- Datum: pivot axis of a rocking magnet drive, closed position; x along the body, z up.
- Closes two gaps at once: a pole face at z -8.68 above its left end, and one at z -11.84 below its right end. Both are 24 mm wide and start 9.5 mm from the pivot; their uprights stand at x ±19.84.
- Non-magnetic stop pins with 2 mm shanks and 3 mm heads keep 0.06 mm from each face.
- A steel saddle, 21 mm wide inside and 12 mm long, hangs from the pivot and carries it.
- Opens by 6.8°. Pull about 15 N at each face.
- Counterweight duty: with the saddle, which gives about 16 g·mm, balance 10.5 g acting 16.9 mm above the pivot.
- 20,000 a year.

This plate is both flux path and counterweight. Soft steel DC01 does both; it is blanked, drilled and annealed, then plated together with its saddle.

The pole faces are 3.16 mm apart in height. Taking off two 0.06 mm gaps leaves a thickness of 3.04 mm. A width of 20 mm gives 0.5 mm a side in the saddle and 61 mm² of section for the flux.

A length of 33.5 mm overlaps each pole by 7.25 mm. When open, the plate's lower right edge moves 1.3 mm to the right, since it hangs well below the pivot, and still clears the upright by 1.8 mm.

It weighs about 15.8 g, centred 10.3 mm below the pivot: 162 g·mm. With the saddle's 16 that makes 178, against 177 above.

Holes for the stop pins lie 13.5 mm either side of the pivot, within the pole overlaps. They are countersunk on both sides, so the rivets sit flush behind.

The model, in FreeCAD:

```python
"""Armature, closed; z = 0 is its underside, 11.78 mm below the pivot axis."""

import FreeCAD as App
import Part
from FreeCAD import Vector

EDGE_R = 1
ARMATURE_L, ARMATURE_W, ARMATURE_T, STOP_X, STOP_D, STOP_HEAD_D = 33.5, 20, 3.04, 13.5, 2, 3
STOP_PLACES = [
    App.Placement(Vector(-STOP_X, 0, ARMATURE_T), App.Rotation()),
    App.Placement(Vector(STOP_X, 0, 0), App.Rotation(Vector(1, 0, 0), 180)),
]  # on the armature's two pole faces

armature = Part.makeBox(ARMATURE_L, ARMATURE_W, ARMATURE_T, Vector(-ARMATURE_L / 2, -ARMATURE_W / 2, 0))
corners = [e for e in armature.Edges if abs(e.BoundBox.ZLength - ARMATURE_T) < 0.01]
armature = armature.makeFillet(EDGE_R, corners)

# through hole with a 90 degree countersink at each end, down from the origin
sink = (STOP_HEAD_D - STOP_D) / 2
profile = Part.makePolygon([
    Vector(0, 0, 0),
    Vector(STOP_HEAD_D / 2, 0, 0),
    Vector(STOP_D / 2, 0, -sink),
    Vector(STOP_D / 2, 0, -ARMATURE_T + sink),
    Vector(STOP_HEAD_D / 2, 0, -ARMATURE_T),
    Vector(0, 0, -ARMATURE_T),
    Vector(0, 0, 0),
])
hole = Part.Face(profile).revolve(Vector(0, 0, 0), Vector(0, 0, 1), 360)
for place in STOP_PLACES:
    armature = armature.cut(hole.transformed(place.toMatrix()))

result = armature
Part.show(result)
```
